Design the block that holds a ball screw's fixed bearings and joins the slide's body to the motor's coupling housing. Datum: base z = 0, mid-plane y = 0, x from the face on the body.

- Body: M5 threads at (y, z) ±47.5, 6 and ±55.5, 33.5; 5 mm dowels standing out 5 at ±50, 20. Outline 120 wide to z 41, 95 to z 62.
- Bearing pair on axis z 35: 28 outside, 16 long together, starting at x 9. Outer rings may be touched outside 23.
- Clamp ring: 44 across, four M3 on a 36 circle, nose 1.8 long.
- Housing: 60 wide, z 2 to 68, bore 50 H7, starting at x 23; M4 threads at ±19, 10 and ±18.5, 57.
- Stop posts: 6 mm pins, 7 long, at ±28, 51; 2.4 kN together.
- Cover strip: z 62, M4 at x 6, y ±36.

Screw thrust peaks at 2.1 kN both ways. 1,200 a year.

Motor and screw must share an axis, so the bearing seat and the spigot that centres the housing are cut in one set-up. That decides the shape: one block milled from 6061-T6 flat bar, with a 12 mm plate on the body and an 11 mm boss in the housing's outline.

The spigot is 49.94 across and 3 high, which leaves room for anodising in the 50 bore. The bearing seat is 17 deep for a 16 mm pair. The clamp ring's 1.8 nose therefore reaches the outer rings while its flange still stands 0.8 off the block, so the screws really clamp the bearings.

Thrust towards the body lands on the shoulder between 28 and 23. That is 200 mm², about 10 MPa at 2.1 kN. Thrust the other way pulls on the four M3 threads with about 520 N each.

The housing's M4 screws go in from the body side, with heads sunk 6.5, so the housing is fitted before the block is mounted.

The model, in CadQuery:

```python
"""Drive block."""

import math
import cadquery as cq

WIDTH = 120
SHOULDER = 41
TOP = 62  # the cover strip lies here
TOP_W = 95
AXIS_Z = 35  # height of the screw
BLOCK_T = 12
BOSS_T = 11
LEAD_IN, MOUTH, EDGE = 0.5, 0.3, 0.4  # chamfers on seats, on holes and on outside edges
CLEAR = {3: 3.4, 4: 4.5, 5: 5.5, 6: 6.6}  # clearance holes
PITCH = {3: 0.5, 4: 0.7, 5: 0.8, 8: 1.25}
TAP_DRILL = {3: 2.5, 4: 3.3, 5: 4.2, 8: 6.8}
REAMING = 0.2
END_LOW, END_HIGH = (47.5, 6), (55.5, 33.5)  # M5 screws
END_SEAT = 10
END_SEAT_DEEP = 5.5
DOWEL = (50, 20)
DOWEL_L = 12
DOWEL_IN = 7
DOWEL_SLIP = 5.03
DOWEL_ROOM = DOWEL_L - DOWEL_IN + 1
CLAMP_Y = 36
CLAMP_THREAD = 9
POST = (28, 51)
POST_PIN = 6
POST_IN = 7
FIXED_D = 28
ABUTMENT_D = 23
FIXED_IN = 9  # the bearing shoulder, from the drive block's inner face
SPIGOT_L, SPIGOT_PLAY = 3, 0.06  # e7 in the housing's H7 bore, with room for the anodising
RETAINER_PCD = 36
RETAINER_THREAD = 9
HOUSING_W, HOUSING_H, HOUSING_EDGE = 60, 66, 3.5
HOUSING_TOP = AXIS_Z + HOUSING_H / 2
PILOT_D = 50
HOUSING_LOW = (19, 10)
HOUSING_HIGH = (18.5, 57)
HOUSING_SEAT, HOUSING_SEAT_DEEP = 8, 6.5
SIDES = (-1, 1)


def both(*places):
    """Each (y, z) with its mirror image."""
    return [(side * y, z) for y, z in places for side in SIDES]


def ring(diameter, angles):
    """(y, z) on a circle about the screw."""
    return [(diameter / 2 * math.cos(math.radians(a)), AXIS_Z + diameter / 2 * math.sin(math.radians(a))) for a in angles]


def mirrored(half):
    return half + [(-u, v) for u, v in reversed(half)]


def placed(tool, workplane, places):
    """The tool at each place, its z along the workplane's normal."""
    return workplane.pushPoints(places).eachpoint(lambda loc: tool.val().moved(loc), True)


def turned(profile):
    """A solid of revolution about z, from points (r, z)."""
    return cq.Workplane("XZ").polyline(profile).close().revolve(360, (0, 0), (0, 1))


def drill_depth(size, thread):
    return thread + 4 * PITCH[size]


def drilled(diameter, depth):
    """A blind hole down from z = 0, with the drill's point."""
    return turned([(0, 0), (0, -depth - diameter / 2 / math.tan(math.radians(70))), (diameter / 2, -depth), (diameter / 2, 0)])


def tapped(size, thread):
    """A blind thread down from z = 0, with its core hole and its chamfered mouth."""
    return drilled(TAP_DRILL[size], drill_depth(size, thread)).union(seat(size, thread, MOUTH))


def reamed(diameter, depth):
    """A blind dowel hole down from z = 0; the drill goes deeper than the reamer."""
    return drilled(round(diameter - REAMING, 1), depth + 1).union(seat(diameter, depth, MOUTH))


def seat(diameter, depth, edge=LEAD_IN):
    """A flat-bottomed bore down from z = 0, with its lead-in."""
    r = diameter / 2
    return turned([(0, 0), (0, -depth), (r, -depth), (r, -edge), (r + edge, 0)])


HOUSING_SCREWS = both(HOUSING_LOW, HOUSING_HIGH)
DIAGONALS = (45, 135, 225, 315)
RETAINER_SCREWS = ring(RETAINER_PCD, DIAGONALS)
END_OUTLINE = mirrored([(WIDTH / 2, 0), (WIDTH / 2, SHOULDER), (TOP_W / 2, SHOULDER), (TOP_W / 2, TOP)])
HOUSING_OUTLINE = mirrored([(HOUSING_W / 2 - HOUSING_EDGE, HOUSING_TOP - HOUSING_H), (HOUSING_W / 2, HOUSING_TOP - HOUSING_H + HOUSING_EDGE),
                            (HOUSING_W / 2, HOUSING_TOP - HOUSING_EDGE), (HOUSING_W / 2 - HOUSING_EDGE, HOUSING_TOP)])

face = BLOCK_T + BOSS_T + SPIGOT_L


def inner_face():
    """The workplane on x = 0, looking out of the block."""
    return cq.Workplane(cq.Plane(origin=(0, 0, 0), xDir=(0, -1, 0), normal=(-1, 0, 0)))


def outer_face(x):
    return cq.Workplane("YZ", origin=(x, 0, 0))


# The plate on the body, without the boss
plate = (
    cq.Workplane("YZ")
    .polyline(END_OUTLINE).close()
    .extrude(BLOCK_T)
    .faces("<X").edges().chamfer(EDGE)
    .copyWorkplane(outer_face(BLOCK_T))
    .pushPoints(both(END_LOW))
    .cboreHole(CLEAR[5], END_SEAT, END_SEAT_DEEP)
    .pushPoints(both(END_HIGH))
    .hole(CLEAR[5])
    .pushPoints(both((WIDTH / 2, END_HIGH[1])))  # the upper screw seats open to the side
    .slot2D(WIDTH - 2 * END_HIGH[0] + END_SEAT, END_SEAT)
    .cutBlind(-END_SEAT_DEEP)
    .cut(placed(reamed(DOWEL_SLIP, DOWEL_ROOM), inner_face(), both(DOWEL)))
    .cut(placed(reamed(POST_PIN, POST_IN + 0.5), inner_face(), both(POST)))
    .cut(placed(tapped(4, CLAMP_THREAD), cq.Workplane("XY", origin=(BLOCK_T / 2, 0, TOP)), [(0, side * CLAMP_Y) for side in SIDES]))
)

block = (
    plate
    .copyWorkplane(outer_face(BLOCK_T))
    .polyline(HOUSING_OUTLINE).close()
    .extrude(BOSS_T)
    .copyWorkplane(cq.Workplane("YZ", origin=(BLOCK_T + BOSS_T, 0, AXIS_Z)))
    .circle((PILOT_D - SPIGOT_PLAY) / 2)  # centres the housing
    .extrude(SPIGOT_L)
    .faces(">X").edges().chamfer(LEAD_IN)
    .cut(placed(seat(FIXED_D, face - FIXED_IN), outer_face(face), [(0, AXIS_Z)]))  # the pair of 7001 bearings
    .copyWorkplane(outer_face(face))
    .pushPoints([(0, AXIS_Z)])
    .hole(ABUTMENT_D)
    .cut(placed(tapped(3, RETAINER_THREAD), outer_face(face), RETAINER_SCREWS))
    .copyWorkplane(inner_face())
    .pushPoints(HOUSING_SCREWS)
    .cboreHole(CLEAR[4], HOUSING_SEAT, HOUSING_SEAT_DEEP)
)

result = block
```
